- Upright at the end wall of an enclosed handling cell. It carries one side of the control cabinet and holds wall sheet and top rail.
- Datum: the post's own axis; x to the right, y out of the cell, z up from the floor.
- It stands on a foot plate whose top is at z = 50.5. Screw heads 13 wide sit on that plate at y = ±44.
- The cabinet's side wall lies against it at x = −25, with 9 mm holes at y = +10, z = 1,000, 1,415 and 1,830.
- The wall sheet lies against it at y = +25, with 6.6 mm holes at x = 0, z = 170, 580, 1,400 and 2,230.
- A top rail lies on the same plane, with an M6 thread at z = 2,313. Its screw comes from inside the cell.
- Nothing may stand above z = 2,340.
- Load: half of a 90 kg cabinet, centred 110 outside the axis.
- 25 a year.

Two faces at 25 mm from the axis call for a 50 mm square tube. It also leaves the foot's screw heads free by 12.5 mm. I saw it from S235, 2,289.5 mm long, from the foot plate to the permitted top.

Strength doesn't size the wall. The cabinet's moment is 45 × 9.81 × 0.11 = 49 Nm, which gives about 3 MPa. The threads do: with an 8 mm wall, an M8 screw gets a full diameter of thread directly in the tube, so there are no rivet nuts or welded bosses to line up. The tube weighs about 23 kg, which I accept for a post that needs only sawing, drilling and tapping.

Three M8 threads go in the left face, 10 mm off centre to meet the cabinet's holes, and four M6 in the outer face. At the top a 6.6 mm hole passes through both walls, so that a long screw from inside pulls the rail against the post. The post is welded to its foot and powder-coated with it.

CAD program (FreeCAD, mm):

```python
"""Right cabinet post."""

import FreeCAD as App
import Part
from FreeCAD import Vector

LEFT = (-1, 0, 0)
FRONT = (0, -1, 0)
BACK = (0, 1, 0)


def grid(us, vs):
    return [(u, v) for u in us for v in vs]


CLEAR = {3: 3.4, 4: 4.5, 5: 5.5, 6: 6.6, 8: 9, 10: 11, 12: 13.5}  # ISO 273 medium
POST_WALL = 8
TUBE_FILLET = 2
TIE_Z = 10.5
TIE_T = 20
BED_Z = TIE_Z + TIE_T
HEIGHT = 2340
POST = 50
POST_Z = BED_Z + 20
END_RAIL_SCREW = HEIGHT - 27
SKIN_SCREWS = (170, 580, 1400, 2230)
CABINET_SCREWS = (1000, 1415, 1830)
SKIN_TAPS, CABINET_TAPS = grid([0], SKIN_SCREWS), grid([10], CABINET_SCREWS)
END_HOLES = [(FRONT, END_RAIL_SCREW)]


def spots(way, level, points):
    """Places on a face that looks that way at that level; the points give the other two coordinates in the order x, y, z."""
    k = [abs(v) for v in way].index(1)
    return [Vector(*p[:k], level, *p[k:]) for p in points]


def holes(way, points, d, depth):
    where = spots(way, sum(way) * POST / 2, points)
    return [Part.makeCylinder(d / 2, depth, p, Vector(*way) * -1) for p in where]


def rounded_bar(w, h, r, length, z):
    bar = Part.makeBox(w, h, length, Vector(-w / 2, -h / 2, z))
    corners = [e for e in bar.Edges if e.BoundBox.ZLength > length / 2]
    return bar.makeFillet(r, corners)


def tube(w, h, wall, length, z):
    outer = rounded_bar(w, h, wall + TUBE_FILLET, length, z)
    inner = rounded_bar(w - 2 * wall, h - 2 * wall, TUBE_FILLET, length, z)
    return outer.cut(inner)


taps = [(LEFT, 8, CABINET_TAPS), (BACK, 6, SKIN_TAPS)]
through = END_HOLES

cutters = []
for way, m, points in taps:
    cutters += holes(way, points, m, POST_WALL)
for way, z in through:
    cutters += holes(way, [(0, z)], CLEAR[6], POST)

result = tube(POST, POST, POST_WALL, HEIGHT - POST_Z, POST_Z).cut(cutters)
Part.show(result)
```
